One a year is needed of the part that joins a worm gear motor to a lifting lever and to an angle sensor's coupling, all on one axis. Measured from the rear face of the upright that holds the motor, the 8 mm shaft reaches 12 mm, with a flat leaving 7 mm across over that length; the lever, 10 mm thick acetal with a 12 mm bore and two 3.4 mm holes 12.5 mm either side of the axis, starts at 11 mm, and the coupling, 15 mm across with a 6 mm bore held over 5 mm by a set screw, starts at 21.5 mm. Two of the motor's M4 screws have their heads on the same rear face, 7 mm across and 4 mm high, centred 19.8 mm from the axis. The lever swings 36° at up to 60° a second and takes 1.3 N m in normal work or 5 N m if it jams, in dry air.

Three things share one axis here, so the part is turned from 6061 in two set-ups, with the motor's 8 mm seat reamed in the second.

It has three steps. A flange 32 mm across and 10 mm thick stands 1 mm clear of the upright. An 11.94 mm journal, as long as the lever is thick, centres the lever. A 5.97 mm stub, 6 mm long, enters the coupling.

The flange's size comes from the two M3 threads at 12.5 mm, which keep 2 mm of edge. It can't grow, as the motor's screw heads are only 19.8 - 3.5 - 16 = 0.3 mm from its rim. The two M3 screws carry the torque to the plastic: 5 / 0.025 = 200 N each at a jam.

The socket is 12.5 mm deep, so the shaft's 11 mm do not touch bottom. An M4 set screw in the middle of the flange bears on the flat. At a friction of 0.15, normal work needs 1.3 / (0.15 × 0.007) = 1.2 kN from it. A 5 N m jam is more than friction would hold and must be tested.

CAD program (CadQuery, mm):

```python
"""Lever hub. z runs rearward from the flange's front face, which lies 1 mm behind the upright's rear face."""

from math import radians, tan
import cadquery as cq

RUNNING = 0.06  # a journal under its bore
CLOSE = 0.03  # the stub under the coupling's bore
ARM_PLAY = 0.2
LEAD_IN = 0.4
TRAY_L = 490
MOTOR_SHAFT = 8
LEVER_T = 10
LEVER_BORE = 12
LEVEL_T = 8
ARM_FLANGE_T = 0.8
BEAM_Y = 532
HUB_D = 32
HUB_BOLT = 12.5
HUB_SOCKET = 12.5
HUB_STUB = 6
POT_SHAFT = 6
ARM_GAP = ARM_FLANGE_T + ARM_PLAY
LEVEL_Y = BEAM_Y - ARM_GAP - LEVEL_T / 2  # down to LEVER_Y: middle planes of the parts behind the upright, the lever's last; the upright's rear face is at TRAY_L
TIP_Y = LEVEL_Y - LEVEL_T / 2 - ARM_GAP - LEVER_T / 2
LEVER_Y = TIP_Y - ARM_GAP - LEVER_T
HUB_Y = TRAY_L + 1
HUB_T, HUB_L = LEVER_Y - LEVER_T / 2 - HUB_Y, LEVER_Y + LEVER_T / 2 - HUB_Y


def drilled(d, depth, core, core_depth):
    """A blind reamed or tapped hole below z = 0, ending in the drill's point."""
    point = core / 2 / tan(radians(59))
    return (
        cq.Workplane("XZ")
        .polyline([(0, 0), (0, -core_depth - point), (core / 2, -core_depth), (core / 2, -depth), (d / 2, -depth), (d / 2, 0)])
        .close()
        .revolve(360, (0, 0), (0, 1))
    )


hub = (
    cq.Workplane("XY")
    .circle(HUB_D / 2)
    .extrude(HUB_T)
    .union(cq.Workplane("XY").circle((LEVER_BORE - RUNNING) / 2).extrude(HUB_L))
    .faces("<Z or >Z")
    .edges()
    .chamfer(LEAD_IN)
)
stub = cq.Workplane("XY").circle((POT_SHAFT - CLOSE) / 2).extrude(HUB_L + HUB_STUB)  # for the coupling
hub = hub.union(stub.faces(">Z").edges().chamfer(LEAD_IN))

# 8 H7 for the worm motor's shaft
socket = drilled(MOTOR_SHAFT, HUB_SOCKET, MOTOR_SHAFT - 0.2, HUB_SOCKET + 1).rotate((0, 0, 0), (1, 0, 0), 180)
hub = hub.cut(socket).faces("<Z").edges(cq.selectors.RadiusNthSelector(0)).chamfer(LEAD_IN)

hub = hub.cut(cq.Workplane("XY").pushPoints([(0, -HUB_BOLT), (0, HUB_BOLT)]).circle(3 / 2).extrude(HUB_T))
hub = hub.cut(cq.Workplane("YZ").center(0, HUB_T / 2).circle(4 / 2).extrude(HUB_D))

result = hub
```
